A cat walks on these: the close crosswise members of a cage floor, above a litter tray. Dimensions are from the cage's centre line.

They lie on six lengthwise rails of 4 mm wire, at 53.5, 160.5 and 270.3 mm to each side. Only the outer two rails are fixed to the base; the others just spread the load. The base's uprights stand beside the outer rails, with inner faces at 272 mm, and some come level with a member. The tray's bottom is 50 mm below the rails.

Gaps underfoot may be 20 mm at most, over a floor 910 mm long between the centres of its 4 mm end wires. With a 9 kg cat and a 6 kg litter box aboard, the worst member takes about 3.2 N, half at each of the two middle rails. Litter must fall through, and urine will wet it. Plan for roughly 1.5 million a year.

Forty-nine bars divide 910 mm into spaces of 18.2 mm. With 2.2 mm wire the gap is 16 mm, under the 20 mm limit and open enough for litter.

Each bar spans 541 mm between the fixed rails. The worst one bends under 1.6 N × 217 mm = 347 N·mm, which is 332 MPa in 2.2 mm wire. Hard-drawn mild steel yielding at 550 MPa bears that. The price is a springy floor: as a simple beam the bar sags about 40 mm, close to the 50 mm available, so this needs a test.

The bar is straight, cut from coil and resistance-welded across the rails. At 543.6 mm long it ends 1.5 mm past the centre of each outer rail. That keeps it 0.2 mm clear of the uprights when the grid slides into the base. Powder coat goes on after welding.

The part in OpenSCAD (millimetres):

```openscad
// Floor bar. y = 0 is the centre of one outer rail, 270.3 mm from the cage's centre line.

$fn = 96;

THIN = 2.2;
HEAVY = 4;
TRIM = 1.5; // a wire ends this far past the centre of the last one that it crosses
SET_DOWN = 0.3; // two wires sink this far into each other in their weld
HEAVY_LAYER = HEAVY - SET_DOWN;
DEPTH = 548;
FLOOR_W = DEPTH - 2 * HEAVY_LAYER;

d = THIN;
span = FLOOR_W;

translate([0, -TRIM, 0])
    rotate([-90, 0, 0])
        cylinder(d = d, h = span + 2 * TRIM);
```
